In a robot's arm, a short carbon tube has to be joined to a sheet-metal fork. This part is the joint.

- Tube: 28 mm outside, 25 mm inside. Up to 15 mm of its length may be used.
- Fork: a flat 4 mm bridge, square to the tube. Four M3 screws, 10 mm long, come through it, equally spaced on a 19.5 mm circle.
- The fork has a 12 mm cable hole on the axis. Plugs of 10 x 5 mm go through it, and afterwards a rubber grommet whose flange, 13.8 mm across and 1.2 mm thick, lies on this part's side.
- Only 6 mm are free between tube and bridge.
- Worst loads: 12 N m of bending and 10.6 N m of twist.
- Dry, indoors. Forty a year.

Bond on one side and screws on the other call for a stepped round part, turned from 6061-T6 bar. The 24.9 mm spigot goes 15 mm into the tube and leaves 0.05 mm all round for adhesive. Twist loads the bond with 10.6 / 0.01245 = 850 N over 1,170 mm2, or 0.7 MPa, which is low for a structural adhesive.

The 6 mm collar is 28 mm across, flush with the tube, and gives the fork a flat seat. Four M3 threads run 8 mm deep, on into the spigot, so the screws hold over 6 mm. Counted as two pairs 13.8 mm apart, bending pulls each screw with 12 / (2 x 0.0138) = 435 N. Across a diagonal two screws 19.5 mm apart carry it alone, and the pull is at its highest: 12 / 0.0195 = 615 N.

The bore is 12 mm, since a 10 x 5 plug measures 11.2 mm across its corners. For the first 2 mm it widens to 14 mm, which makes room for the grommet's flange.

CAD program (OpenSCAD, mm):

```openscad
// Tube fitting.

$fn = 96;
eps = 0.01;

PITCH = 0.5;  // M3
LEAD_IN = 0.5;
TUBE_D = 28;
BOND = 15;
COLLAR = 6;
FITTING_OUT = [[TUBE_D, COLLAR], [24.9, BOND]];  // [diameter, length]
FITTING_IN = [[14, 2], [12, COLLAR + BOND - 2]];
FITTING_CIRCLE = 19.5;
FITTING_TAP = 8;

module ring_of(circle, count, start = 45) {
    for (k = [0 : count - 1])
        rotate([0, 0, start + k * 360 / count])
            translate([circle / 2, 0, 0])
                children();
}

// Drills upwards from z = 0.
module drill(d, depth) {
    translate([0, 0, -eps])
        cylinder(d = d, h = depth + eps);
}

// It ends in the drill's point.
module drill_blind(d, depth) {
    rotate_extrude()
        polygon([
            [0, -eps],
            [d / 2, -eps],
            [d / 2, depth],
            [0, depth + d / 2 / tan(59)]
        ]);
}

// A thread, and the core hole that runs three pitches further.
module tap_blind(d, depth) {
    drill(d, depth);
    drill_blind(d - PITCH, depth + 3 * PITCH);
}

// Revolves a turned piece of two steps about z, with a lead-in at each outer edge and each mouth.
module turn(outside, inside) {
    r1 = outside[0][0] / 2;
    r2 = outside[1][0] / 2;
    shoulder = outside[0][1];
    length = shoulder + outside[1][1];
    b1 = inside[0][0] / 2;
    b2 = inside[1][0] / 2;
    seat = inside[0][1];

    rotate_extrude()
        polygon([
            // outside, upwards
            [r1 - LEAD_IN, 0],
            [r1, LEAD_IN],
            [r1, shoulder - LEAD_IN],
            [r1 - LEAD_IN, shoulder],
            [r2, shoulder],
            [r2, length - LEAD_IN],
            [r2 - LEAD_IN, length],
            // bore, downwards
            [b2 + LEAD_IN, length],
            [b2, length - LEAD_IN],
            [b2, seat],
            [b1, seat],
            [b1, LEAD_IN],
            [b1 + LEAD_IN, 0]
        ]);
}

module fitting() {
    difference() {
        turn(FITTING_OUT, FITTING_IN);
        ring_of(FITTING_CIRCLE, 4)
            tap_blind(3, FITTING_TAP);
    }
}

fitting();
```
